In these rimless eyeglasses the lens is also the frame: the bridge and the hinge bracket are fixed directly to it. Design the right lens, without power.

- Datum: the middle of the lens on its front.
- Two nylon bushings, each with two 1.4 mm tubes 3.0 mm apart sideways, pass through it square to the front. One is centred 21.8 mm toward the nose and 9.9 mm up, the other 21.7 mm toward the temple and 8.6 mm up.
- The metal feet on the front are milled to a 125 mm radius. The barbs of their pins lock 2.2 mm behind it.
- View: at least 45 x 35 mm. Reach: at most 27 mm toward nose or temple.
- Load: 186 N mm of bending about the vertical.
- Mass: 5.5 g at most.
- It must not splinter, and meets sweat, soap and wiping cloths.
- 30,000 a year.

Polycarbonate is light, bears drilling and doesn't splinter. It scratches easily, so it gets a hard coat. A blank is injection moulded with both optical faces, then edged, drilled and coated.

The front has the feet's 125 mm radius. The back shares its centre, 2.2 mm further in, so the wall is even, there is no real power, and the pins' barbs come out just behind the lens. Across the full height, 186 N mm over 40 x 2.2² / 6 = 32 mm³ gives about 6 MPa; it is higher at the holes.

The outline is 52.6 x 40.1 mm: four shallow arcs with corners of 7.5 and 8 mm radius, convex all round for the edger. Its sides stand about 26 mm from the datum. That leaves 2.2 mm of material between the outermost holes and the edge, where a crack would start. The lens weighs about 4.9 g.

Left sharp, the rim's front and back edges could cut skin, so the edger cuts a 0.2 mm safety bevel on both. On the front face that leaves 2.0 mm beside the outermost holes.

The model, in FreeCAD:

```python
"""Right lens."""

from math import sqrt
import FreeCAD as App
import Part
from FreeCAD import Vector

LENS_R, LENS_T = 125, 2.2  # without power
LENS_Y, LENS_Z, APEX_Y = 35.5, -8.7, 13  # its centre, and where its front stands furthest ahead
SAFETY_BEVEL = 0.2  # cut on the rim's front and back edges
LENS_SIDES = [((-25.7, 16.3), 82, 7.5), ((25.2, 15.2), 60, 7.5), ((22.8, -16.8), 68, 8), ((-18.6, -17.3), 50, 8)]
NASAL_Y, NASAL_Z, OUTER_Y = 13.8, 1.4, 56.6  # 2.2 of lens is left between the holes and its edge
TUBE_D = 1.4
TUBE_PITCH = 3


def on_lens(y, z, level=True):
    """The plane on a lens front at y, z. Its z axis points out of the lens; a mount's axis is level."""
    centre = Vector(-LENS_R, APEX_Y, NASAL_Z)
    dy, dz = y - centre.y, z - centre.z
    out = Vector(sqrt(LENS_R**2 - dy**2 - dz**2), dy, dz)
    x_axis = Vector(-dy, out.x, 0)
    z_axis = Vector(out.x, dy, 0 if level else dz)
    return App.Placement(centre + out, App.Rotation(x_axis, z_axis.cross(x_axis), z_axis, "ZXY"))


def lens_outline():
    arcs = []
    for (corner, radius, _), (next_corner, _, _) in zip(LENS_SIDES, LENS_SIDES[1:] + LENS_SIDES[:1]):
        start, end = Vector(*corner, -20), Vector(*next_corner, -20)
        chord = end - start
        sagitta = radius - sqrt(radius**2 - (chord.Length / 2) ** 2)
        middle = (start + end) * 0.5 + Vector(-chord.y, chord.x, 0) * (sagitta / chord.Length)
        arcs.append(Part.Arc(start, middle, end).toShape())
    outline = Part.Face(Part.Wire(arcs)).extrude(Vector(0, 0, 40))
    for corner, _, radius in LENS_SIDES:
        point = Vector(*corner, 0)
        edge = min(outline.Edges, key=lambda e: e.CenterOfMass.distanceToPoint(point))
        outline = outline.makeFillet(radius, [edge])
    return outline


def meniscus(outline):
    """The lens's two spherical faces, cut to an outline."""
    # the poles lie along y, so that they and the seam stay clear of the lens
    middle = App.Placement(Vector(0, 0, -LENS_R), App.Rotation(Vector(1, 0, 0), 90))
    front = Part.makeSphere(LENS_R)
    front.Placement = middle
    back = Part.makeSphere(LENS_R - LENS_T)
    back.Placement = middle
    return outline.common(front).cut(back)


def make_left_lens():
    lens = meniscus(lens_outline())
    rim = [edge for face in lens.Faces if isinstance(face.Surface, Part.Sphere) for edge in face.Edges]
    lens = lens.makeChamfer(SAFETY_BEVEL, rim)
    to_lens = on_lens(LENS_Y, LENS_Z, level=False).inverse()
    for mount in (on_lens(NASAL_Y, NASAL_Z), on_lens(OUTER_Y, 0)):
        for x in (-TUBE_PITCH / 2, TUBE_PITCH / 2):
            hole = Part.makeCylinder(TUBE_D / 2, 4 * LENS_T, Vector(x, 0, -2 * LENS_T))
            hole.Placement = to_lens * mount
            lens = lens.cut(hole)
    return lens


result = make_left_lens().mirror(Vector(0, 0, 0), Vector(1, 0, 0))
Part.show(result)
```
